One arm of a tail-sitting drone carries two motors and two feet and is made as two halves. This is the half toward the body.

Datum: the parting plane, where the thrust line meets the arm's middle; y aft, z up, x toward the body.

- Root: enters a recess 20.2 mm deep, y -53 to 51.5, pitched 4 degrees to the thrust line, as is the line through both tubes; the wing's chord is pitched 2.2 degrees.
- Tubes pass through: 10 mm round at y -29.1, z -0.8; 8 mm square at y 42.7, z -5.8, pitch error up to 0.8 mm.
- Plug, 15 x 6 mm, at y -7.2, z -2.3, flush with the root; ear screws ±11.5 mm along the line through both tubes.
- Motor mounts: rims 30 x 2.2 mm at y -23.5, z ±145.5, leaning 7 degrees toward the wing. Their edges are cut round an axis that also leans 7 degrees away from the body, and a 4.2 mm notch on each side takes a key in the pod.
- Speed controllers, 5.6 x 25 x 13 mm, behind the mounts.
- Feet at y 187, z ±155.5. One may take 56 N forward; each motor pulls 9 N.
- A spring catch passes the root at y 17, z -4.
- Mouldings may differ in pitch by 0.4 mm.
- 5,000 a year.

The worst load is the foot's: 56 N, 123 mm above the pylon's lower end, is 6.9 N m. There the closed arm is 57 x 18 mm with 1.2 mm walls, a section modulus of about 1,370 mm3, so the stress is 5 MPa. PC-ABS has ample strength for that, takes knocks and doesn't swell with damp. It is injection moulded and drawn along the span.

Eight screws close the arm. Their wells are in this half, so the heads face the body. Sockets for the other half's pins, and the screws' holes, have 0.55 mm of play, more than the 0.4 mm by which the pitches may differ.

The round tube's bore is 10.25 mm at its narrowest. The square tube gets a slot 9.85 mm long and 8.25 mm high, so only the round one locates the arm along the chord. Both have lead-ins. Grooves in the pods grip the motor mounts' rims, and the pods' halves stand slightly apart so that the screws squeeze them. Thin ribs stiffen pylon and leg and steady the controllers.

The part in FreeCAD (millimetres):

```python
"""Right inner shell."""

import math

import FreeCAD as App
import Part
from FreeCAD import Vector

CHORD = 1.5  # edge land of foam mouldings, each side of the parting
INSIDE_R, ROOT_R = 0.6, 0.3  # where two moulded walls meet, and at the root of a rib
INCIDENCE = -1.8
REFLEX = 0.075  # of the thickness: the section's rear is swept up by so much, which trims the wing at its cruising lift
TRAILING_Y = 380
ARM_X = 219


def wing_row(x):
    """Span, rise, bank, leading edge, trailing edge and thickness of the straight wing."""
    return x, 0, 0, 173 + 0.197 * x, 379 + 0.01 * x, 28.5 - 0.029 * x


SADDLE_WIDEST = 275
ROOT = (20, 237, 341.5, 3.3, 6.5)
JOINT_Z = -2.4  # the middle of the wing's section
SPAR, REAR_SPAR = (261, JOINT_Z), (333, JOINT_Z)  # y from the drone's nose and z from the wing's trailing edge, as for the next four; an arm's pitching moment bends the two spars against each other
ARM_PLUG, CATCH = (283, JOINT_Z), (307, JOINT_Z)
ROOT_SCREWS = [(247, -2.8), (321.5, JOINT_Z)]
SPAR_D = 10
REAR_SPAR_W = 8
REAR_SPAR_R = 0.8
ARM_PLAY = 0.25
SLOT_PLAY = 1.6
BORE_THROAT = 18.3
SLOT_THROAT = 15.5
SLOT_COLLAR = 10
PLUG_W, PLUG_H, PLUG_MOUTH = 15, 6, ROOT[0] + 0.1  # XT30 (2+2) housing, and where its halves meet
PLUG_EAR = 11.5
PLUG_EAR_SEAT = 6.5
CATCH_T = 3
CATCH_GAP = 8
CATCH_BARB = 1.2
CATCH_SLOT = 8.6
THRUST_Y, THRUST_Z, THRUST_PITCH = 290, 0.4, 4
ARM_WALL = 1.2
ROOT_HALF = 10
PYLON = [(0, ROOT[0], ROOT[1] - THRUST_Y, ROOT[2] - THRUST_Y, SADDLE_WIDEST - THRUST_Y, *ROOT[3:], 1), (1.5, 16.5, -47, 45, -14, 3, 5, 0.85),
         (5, 12.5, -39, 35, -12, 2.7, 3.4, 0.6), (11, 10, -32, 29.5, -10, 2.4, 2.6, 0.3), (22, 9, -29, 28, -8, 2.3, 2.4, 0),
         (60, 8.5, -25, 28, -4, 2.3, 2.4, 0), (100, 8, -20.5, 28, 0, 2.3, 2.4, 0), (111, 8.3, -21, 30, 0, 2.3, 2.2, 0),
         (119, 9.5, -23, 37, 0, 2.2, 2, 0), (127, 10, -24, 50, 0, 2.2, 2, 0)]
POD_OFFSET, POD_R, POD_FRONT, FOOT_Y = 145.5, 17, -29, 187
LEG = [(-34, POD_R, 128.5, 162.5, POD_OFFSET), (10, POD_R, 128.5, 162.5, POD_OFFSET), (30, 16, 130, 162.5, 148),
       (55, 12.5, 134, 162.5, 152), (120, 10.8, 140, 162.5, 154), (FOOT_Y + 3, 9.5, 145.5, 162.5, 155.5)]
LEG_SIDE = [(19, 12), (11, 27), (8.3, 42), (7.2, FOOT_Y)]  # the scoop behind the pod and the leg's flat side
POD_SCREWS = [(-18.5, 155.5), (-14, 136.5), (170, 153.5)]
SHELL_SEAT = 1.8  # from the parting to the screws' heads
SHELL_RIBS = [((-20.5, 50), (21.5, 50)), ((-15.5, 95), (21.5, 95)), ((65, 141.5), (65, 156.5)), ((118, 146), (118, 156.5))]  # each joins two pins
SHELL_PIN, SHELL_LIP = (2.2, 3), (1.1, 1.5)  # thickness and height; the lips place one shell on the other, and the pins keep the seam from slipping along them
SHELL_PLAY, SHELL_SCREW_D, SHELL_HEAD_D = 0.55, 2.2, 4.2  # round each pin, screw and head: the two mouldings' pitches differ by up to 0.4 over an arm's height
POD_VENT, POD_MOUTH_R = (-10, 3), 15.3  # the vent's y and diameter
CANT_IN, CANT_OUT = 7, 7
MOUNT_DEPTH = 5.5
MOUNT_R = 15
MOUNT_RIM = 2.2
MOUNT_FACE = 3.5
MOUNT_SLOT = 4.2
POD_SLIT, POD_EASE = 0.3, 0.25  # the halves stand apart round the mount and are eased there, so that the pod's screws squeeze its rim
ESC_SIZE, ESC_Y = (5.6, 25, 13), 7
DRAFT = 1
PILOT = 0.8  # of a thread-forming screw's diameter


def tan(angle):
    return math.tan(math.radians(angle))


def polar(r, angle):
    return r * math.cos(math.radians(angle)), r * math.sin(math.radians(angle))


def even(rows, count, by=2):
    """Rows at even steps of their first columns, on curves that pass through the given ones and never overshoot them."""
    run = [0]
    for a, b in zip(rows, rows[1:]):
        run.append(run[-1] + math.dist(a[:by], b[:by]))
    rates = [[(v - u) / (t - s) for u, v in zip(a, b)] for a, b, s, t in zip(rows, rows[1:], run, run[1:])]
    slopes = [rates[0], *([2 * p * q / (p + q) if p * q > 0 else 0 for p, q in zip(a, b)] for a, b in zip(rates, rates[1:])), rates[-1]]
    out = []
    for i in range(count):
        s = run[-1] * i / (count - 1)
        k = min(sum(r <= s for r in run) - 1, len(rows) - 2)
        h = run[k + 1] - run[k]
        t = (s - run[k]) / h
        out.append([(1 + 2 * t) * (1 - t) ** 2 * a + t * (1 - t) ** 2 * h * p + t * t * (3 - 2 * t) * b + t * t * (t - 1) * h * q
                    for a, b, p, q in zip(rows[k], rows[k + 1], slopes[k], slopes[k + 1])])
    return out


def ring(points):
    curve = Part.BSplineCurve()
    curve.interpolate(Points=points, PeriodicFlag=True, Parameters=[float(k) for k in range(len(points) + 1)])
    return Part.Wire([curve.toShape()])


def oval(half, nose, tail, widest, full_nose=2, full_tail=2, count=32):
    """Points round a streamlined outline; fullness 2 is an ellipse, 6 nearly square."""
    points = []
    for k in range(count):
        c, s = polar(1, 180 + 360 * k / count)
        n, length = (full_tail, tail - widest) if s > 0 else (full_nose, widest - nose)
        r = (abs(c) ** n + abs(s) ** n) ** (-1 / n)
        points.append((half * r * c, widest + length * r * s))
    return points


def moved(shape, placement):
    return shape.transformed(placement.toMatrix())


def middle(edge):
    return edge.valueAt(edge.getParameterByLength(edge.Length / 2))


def peg(at, way, length, d, draft=0):
    """A round boss or hole of diameter d at its start, which narrows by the draft."""
    if draft:
        return Part.makeCone(d / 2, d / 2 - length * tan(draft), length, Vector(*at), way)
    return Part.makeCylinder(d / 2, length, Vector(*at), way)


def rectangle(width, height, radius, z):
    """A centred rectangle at the height z, with round corners if it has a radius."""
    x, y = width / 2, height / 2
    if not radius:
        return Part.makePolygon([Vector(-x, -y, z), Vector(x, -y, z), Vector(x, y, z), Vector(-x, y, z), Vector(-x, -y, z)])
    x, y = x - radius, y - radius
    arcs = [Part.makeCircle(radius, Vector(*spot, z), Vector(0, 0, 1), 90 * k, 90 * k + 90)
            for k, spot in enumerate([(x, y), (-x, y), (-x, -y), (x, -y)])]
    edges = []
    for a, b in zip(arcs, arcs[1:] + arcs[:1]):
        edges += [a, Part.makeLine(a.valueAt(a.LastParameter), b.valueAt(b.FirstParameter))]
    return Part.Wire(edges)


def pad(plane, size, radius, length, draft=0):
    """A boss or pocket with round corners, from the plane along its normal."""
    start = rectangle(*size, radius, 0)
    if draft:
        grow = -length * tan(draft)
        end = rectangle(size[0] + 2 * grow, size[1] + 2 * grow, radius + grow if radius else 0, length)
        solid = Part.makeLoft([start, end], True, True)
    else:
        solid = Part.Face(start).extrude(Vector(0, 0, length))
    return moved(solid, plane)


def turned(profile):
    """A profile of (r, z) points, revolved about z through the half where x > 0."""
    points = [Vector(0, -r, z) for r, z in profile]
    return Part.Face(Part.makePolygon(points + points[:1])).revolve(Vector(0, 0, 0), Vector(0, 0, 1), 180)


UP = Vector(0, 0, 1)
OUT = Vector(1, 0, 0)
THRUST = App.Placement(Vector(0, THRUST_Y, THRUST_Z), App.Rotation(Vector(1, 0, 0), THRUST_PITCH))


def wing_z(y):
    return (TRAILING_Y - y) * tan(INCIDENCE)


def aerofoil(c, thickness):
    """Heights of the upper and the lower skin at the share c of the chord."""
    t = 5 * (0.2969 * c ** 0.5 - 0.126 * c - 0.3516 * c ** 2 + 0.2843 * c ** 3 - 0.1036 * c ** 4) * (thickness - 1)
    sag = REFLEX * thickness * (c / 0.75) ** 3 * 4 * (1 - c)
    return 1.14 * t + CHORD * c - sag, -0.86 * t - CHORD * c - sag


def skin_z(y, side):
    """The wing's upper (1) or lower (-1) skin at the arm."""
    leading, trailing, thickness = wing_row(ARM_X)[3:]
    return wing_z(y) + aerofoil((y - leading) / (trailing - leading), thickness)[side < 0]


def sideways(x, spot):
    """The plane at a place (y, z) of the joint, with its normal along the span and its x along the chord."""
    return App.Placement(Vector(x, *spot), App.Rotation(Vector(1, 1, 1), 120))


PLUG_SCREWS = [(ARM_PLUG[0] + way * PLUG_EAR, ARM_PLUG[1]) for way in (1, -1)]


def catch_slots(x, bar, play):
    """A slot for each of the catch's levers, on both sides of a bar of that half width."""
    return [pad(sideways(x, (CATCH[0] + way * (CATCH_SLOT + bar) / 2, CATCH[1])), (CATCH_SLOT - bar, CATCH_T + play), 0, 6) for way in (1, -1)]


def spar_slot(x, play, length, draft=0):
    """Round the rear spar, from x outward: close above and below, and free along the chord."""
    return pad(sideways(x, REAR_SPAR), (REAR_SPAR_W + play + SLOT_PLAY, REAR_SPAR_W + play), REAR_SPAR_R + play / 2, length, draft)


def in_arm(y, z):
    """A place on the wing's section, in the arm's frame."""
    spot = THRUST.inverse().multVec(Vector(0, y, z))
    return spot.y, spot.z


def pod_frame(level):
    """At the middle of a motor mount's rim, z forward and canted toward the wing."""
    return App.Placement(Vector(0, POD_FRONT + MOUNT_DEPTH, level * POD_OFFSET), App.Rotation(Vector(1, 0, 0), 90 + level * CANT_IN))


def pylons(wall):
    """Both pylons with their flared roots, and the block between them that fills the wing."""
    faces, ends = [], []
    for level in (1, -1):
        sections = []
        for h, half, front, rear, widest, full_nose, full_tail, curved in even(PYLON, 26, 4):
            h += wall * (1.3 * h / PYLON[-1][0] - 0.65)
            points = []
            for x, y in oval(half - wall, front + wall, rear - wall, widest, full_nose, full_tail):
                on_wing = Vector(x, *in_arm(THRUST_Y + y, skin_z(THRUST_Y + y, level) + level * (h + 0.5)))
                points.append(on_wing * curved + Vector(x, y, level * (ROOT_HALF + h)) * (1 - curved))
            sections.append(ring(points))
        faces += Part.makeLoft(sections, False, False, False, 8).Faces + [Part.Face(sections[-1])]
        ends.append(sections[0])
    faces += Part.makeLoft(ends, False, True).Faces
    skin = Part.makeCompound(faces)
    skin.sewShape()
    solid = Part.makeSolid(skin.Shells[0])
    if wall:
        solid = solid.makeFillet(INSIDE_R, [e for e in solid.Edges if len(e.Vertexes) == 1 and abs(e.CenterOfMass.z) < 2 * ROOT_HALF])
    return solid


def leg(wall):
    """The upper pod and its leg."""
    rows = even(LEG, 16)
    (x0, y0), (x1, y1), (x2, y2), (x3, y3) = [(x - wall * (1.2 if k < 2 else 1), y - wall * (k == 3)) for k, (x, y) in enumerate(LEG_SIDE)]
    side = [(x0, -40), (x0, y0), (x1, y1), (x2, y2), (x3, y3 - 1.5), (x3 - 1.3, y3 - 0.2)]
    right = [Vector(x, y, POD_OFFSET - 25) for x, y in side]
    left = [Vector(-x, y, POD_OFFSET - 25) for x, y in side]
    foot = Vector(0, y3, POD_OFFSET - 25)
    profile = Part.Wire([
        Part.Arc(right[1], right[2], right[3]).toShape(),
        *Part.makePolygon([right[3], right[4], right[5], foot, left[5], left[4], left[3]]).Edges,
        Part.Arc(left[3], left[2], left[1]).toShape(),
        *Part.makePolygon([left[1], left[0], right[0], right[1]]).Edges,
    ])
    part = Part.Face(profile).extrude(Vector(0, 0, 50))
    sections = [ring([Vector(x, y, z) for x, z in oval(half - wall, inner + wall, outer - wall, widest, count=16)])
                for y, half, inner, outer, widest in rows]
    part = part.common(Part.makeLoft(sections, True, False, False, 8))
    part = part.cut(moved(Part.makeBox(100, 100, 50, Vector(-50, -50, MOUNT_DEPTH)), pod_frame(1)))
    if wall:
        part = part.makeFillet(INSIDE_R, [e for e in part.Edges if isinstance(e.Curve, Part.BSplineCurve) and e.CenterOfMass.y > y0])
    return part


def arm_skin(wall=0):
    """The left-hand half (x > 0) of an arm's outside; with a wall, of the room in it."""
    upper = leg(wall)
    arm = pylons(wall).fuse([upper, upper.mirror(Vector(0, 0, 0), Vector(0, 0, 1))])
    return arm.cut(Part.makeBox(900, 1800, 1800, Vector(-900, -900, -900)))


SHELL_SCREWS = [in_arm(*spot) for spot in ROOT_SCREWS] + [(y, level * z) for y, z in POD_SCREWS for level in (1, -1)]
MOUNT_RIM_FRAME = App.Placement(Vector(0, 0, -MOUNT_FACE), App.Rotation(Vector(0, 1, 0), -CANT_OUT))
SHELL_PINS = [(y, level * z) for rib in SHELL_RIBS for y, z in rib for level in (1, -1)]


def shell_ribs(level):
    """Across pylon and leg, where they leave the leads a way along the seam; against the speed controller; and the ring that takes the motor mount."""
    ribs = [pad(sideways(SHELL_LIP[1] + 0.2, ((y0 + y1) / 2, level * (z0 + z1) / 2)), (y1 - y0 + 14, 0.9) if z0 == z1 else (0.9, z1 - z0 + 14), 0, 12, -0.5)
            for (y0, z0), (y1, z1) in SHELL_RIBS]
    ribs += [pad(sideways(ESC_SIZE[0] / 2, (ESC_Y + dy, level * POD_OFFSET)), (0.9, 12), 0, 15, -0.5) for dy in (-7, 7)]
    return ribs + [moved(peg((0, 0, -MOUNT_RIM / 2 - 1.4), UP, 12, 36), pod_frame(level))]


def touches(shape, edge):
    return shape.distToShape(Part.Vertex(middle(edge)))[0] < 0.001


def ribbed_room():
    room = arm_skin(ARM_WALL)
    wall = room.Shells[0]
    for rib in shell_ribs(1) + shell_ribs(-1):
        room = room.cut(rib)
        roots = [e for e in room.Edges
                 if e.Length > 1.5 and middle(e).x > ESC_SIZE[0] / 2 + 0.1 and touches(rib, e) and touches(wall, e)]
        room = room.makeFillet(ROOT_R, roots)
    return room


def arm_room():
    """The hollow of a half shell, less its bosses and ribs."""
    room = ribbed_room()
    room = room.cut([peg((0, *spot), OUT, 22, SHELL_HEAD_D + SHELL_PLAY + 2, -0.6) for spot in SHELL_SCREWS])
    boss = peg((0, *in_arm(*SPAR)), OUT, 22, SPAR_D + 2.9, -0.6)
    room = room.cut(boss)
    roots = [e for e in room.Edges
             if 0.01 < e.Length < 4 * (SPAR_D + 2.9) and isinstance(e.Curve, Part.BSplineCurve) and middle(e).x > ROOT_HALF and touches(boss, e)]
    room = room.makeFillet(ROOT_R, roots)
    collar = pad(sideways(SLOT_COLLAR, (REAR_SPAR[0] + 3, JOINT_Z)), (REAR_SPAR_W + SLOT_PLAY + 9, REAR_SPAR_W + 3), 2, 12, -0.6)
    room = room.cut(moved(collar, THRUST.inverse()))
    room = room.cut([peg((0, *spot), OUT, 12, SHELL_PIN[0] + 1.8 + SHELL_PLAY, -0.6) for spot in SHELL_PINS])
    room = room.cut([peg((PLUG_MOUTH - PLUG_EAR_SEAT, *in_arm(*spot)), OUT, 7, 4.2, -DRAFT) for spot in PLUG_SCREWS])
    for level in (1, -1):
        mouth = turned([(0, -3), (13.6, -3), (13.6, 0), (14.2, 0), (14.5, 2.6), (POD_MOUTH_R, MOUNT_DEPTH), (0, MOUNT_DEPTH)])
        groove = turned([(0, -1.3), (13, -1.3), (16, -1.1), (16, 1.1), (13, 1.3), (0, 1.3)])
        rim_frame = App.Placement(Vector(-POD_EASE, 0, 0), App.Rotation(Vector(0, 0, 1), 180)) * MOUNT_RIM_FRAME.inverse()
        rim = moved(peg((0, 0, -9), UP, 12, 2 * (MOUNT_R + POD_EASE)), rim_frame)
        key = Part.makeBox(4, MOUNT_SLOT - 0.2, 5, Vector(13.2, 0.1 - MOUNT_SLOT / 2, -3.5))
        room = room.fuse(moved(mouth.fuse(groove.common(rim)).cut(key), pod_frame(level)))
    return room


def arm_bores():
    """Holes that the core makes: for the spars, sized at their narrow ends; the inner shell's sockets and the plug's pilots."""
    land = 3
    play = ARM_PLAY + 2 * land * tan(0.5)
    slot = spar_slot(SLOT_THROAT - land, play, land, 0.5)
    depth = SLOT_THROAT - land - SLOT_COLLAR
    funnel = spar_slot(SLOT_COLLAR, play + 2 * depth * tan(10), depth, 10)
    bores = [peg((BORE_THROAT, *in_arm(*SPAR)), Vector(-1, 0, 0), BORE_THROAT, SPAR_D + ARM_PLAY, -0.5), moved(slot.fuse(funnel), THRUST.inverse())]
    bores += [peg((0, *spot), OUT, SHELL_PIN[1] + 1.5, SHELL_PIN[0] + SHELL_PLAY, 0.5) for spot in SHELL_PINS]
    return bores + [peg((PLUG_MOUTH - PLUG_EAR_SEAT, *in_arm(*spot)), OUT, PLUG_EAR_SEAT - 1.2, 2 * PILOT + 0.05, 0.5) for spot in PLUG_SCREWS]


def pod_slits():
    """The gap between each pod's halves, and the vent in its outer edge."""
    slits = [pad(sideways(0, (POD_FRONT + 13, level * POD_OFFSET)), (48, 2 * POD_R + 4), 0, POD_SLIT / 2) for level in (1, -1)]
    return slits + [peg((0, POD_VENT[0], level * (POD_OFFSET + POD_R - 3)), Vector(0, 0, level), 4, POD_VENT[1]) for level in (1, -1)]


def arm_wells():
    """Openings that the cavity makes: the spars' lead-ins, the catch's slots, the plug's window and the screws' wells."""
    tools = [peg((BORE_THROAT, *SPAR), OUT, 3, SPAR_D + ARM_PLAY, -25), spar_slot(SLOT_THROAT, ARM_PLAY, 5, -12)]
    tools += catch_slots(ROOT[0] - 3, CATCH_GAP / 2 - CATCH_BARB - 0.1, 0.2)
    tools.append(pad(sideways(ROOT[0] - 3, ARM_PLUG), (PLUG_W + 0.1, PLUG_H + 0.1), 0.5, 5))
    wells = [moved(tool, THRUST.inverse()) for tool in tools]
    for spot in SHELL_SCREWS:
        wells.append(peg((SHELL_SEAT, *spot), OUT, 20, SHELL_HEAD_D + SHELL_PLAY, -0.6))
        wells.append(peg((0, *spot), OUT, SHELL_SEAT, SHELL_SCREW_D + SHELL_PLAY))
    return wells


def arm_shell():
    shell = arm_skin().cut(arm_room())
    shell = shell.cut(arm_bores() + arm_wells())
    return shell.cut(pod_slits())


result = arm_shell()
Part.show(result)
```
